- Job: a mower's loose cover carries pegs that stand in rings on the chassis. This part softens the knock when a peg reaches the end of its play.
- Ring: top face is the datum. Bore 45.7 mm there, narrowing to 45.4 mm at 13 mm depth; outside 51 mm. A drain slot about 9 mm wide runs down one side.
- Peg: centred, 25.7 mm across at the datum, narrowing downward by 1 degree a side. It must move 6 mm every way before it touches.
- Load: 0.7 J from an 11 kg mower at 0.35 m/s, then up to 140 N of steady push.
- Rain, sun and grass all season.
- 90,000 a year.

A sleeve of EPDM suits this place: it takes the knock in any direction and stands weather. It is pressed in a mould from a weighed charge.

With its 6 mm of play, the peg needs a bore of 37.7 mm at the ring's top. But the ring squeezes the sleeve by 0.3 mm, and the bore closes by nearly 0.4 mm: moulded at 37.7 mm, it would leave the peg only 5.8 mm, 0.2 mm too little. So the bore is moulded 38.1 mm there, and closes to 37.7 mm in the ring. It tapers by 1 degree like the peg, so that the two meet along the full 14 mm and not on one edge. About 4 mm of rubber lies behind the contact.

Outside, the sleeve is 46 mm at the top, 0.3 mm over the ring's bore, and holds by that squeeze alone. Its last millimetre narrows to 44.4 mm to start it into the ring. A 2 mm flange rests on the ring's top and keeps knocks from driving the sleeve down. The bore flares through the flange, so that the peg finds its way in when the cover is put on.

CAD program (build123d, mm):

```python
"""Bump buffer. z = 0 is the top of its ring, in which it sits tight; its bore runs parallel to the peg."""

import math
from build123d import *

PEG_D = 24
FLOAT = 6
CLOSING = 0.18      # the ring's squeeze closes the bore by so much a side
BUFFER_D, BUFFER_H, BUFFER_T, PEG_RING = 46, 14, 2, (51, 52)        # the rubber sleeve that a peg strikes, and its ring, across and high


def tan(degrees):
    return math.tan(math.radians(degrees))


def outline(*runs):
    """A closed flat face: a list of points is a curve through them, a single point a corner."""
    edges, last, first = [], None, None
    for run in runs:
        points = [Vector(p) for p in (run if isinstance(run, list) else [run])]
        first = points[0] if first is None else first
        if last is not None and (last - points[0]).length > 1e-6:
            edges.append(Edge.make_line(last, points[0]))
        if len(points) > 1:
            edges.append(Edge.make_spline(points))
        last = points[-1]
    if (last - first).length > 1e-6:
        edges.append(Edge.make_line(last, first))
    return Face(Wire(edges))


def turned(*points):
    """A body of revolution about z through (radius, z); a third number rounds that corner."""
    profile = outline(*(p if isinstance(p, list) else p[:2] for p in points))
    for r, z, radius in (p for p in points if isinstance(p, tuple) and p[2:]):
        profile = profile.fillet_2d(radius, [profile.vertices().sort_by_distance((r, z))[0]])
    return Solid.revolve(Plane.XZ * profile, 360, Axis.Z)


r, bore = BUFFER_D / 2, lambda z: PEG_D / 2 + FLOAT + CLOSING + (PEG_RING[1] - 2 + z) * tan(1)
with BuildPart() as buffer:
    add(turned((bore(-BUFFER_H), -BUFFER_H), (r - 0.8, -BUFFER_H), (r - 0.13, 1 - BUFFER_H), (r, 0), (r + 2, 0), (r + 2, BUFFER_T), (bore(0) + 1.5, BUFFER_T), (bore(0), 0)))

result = buffer.part
```
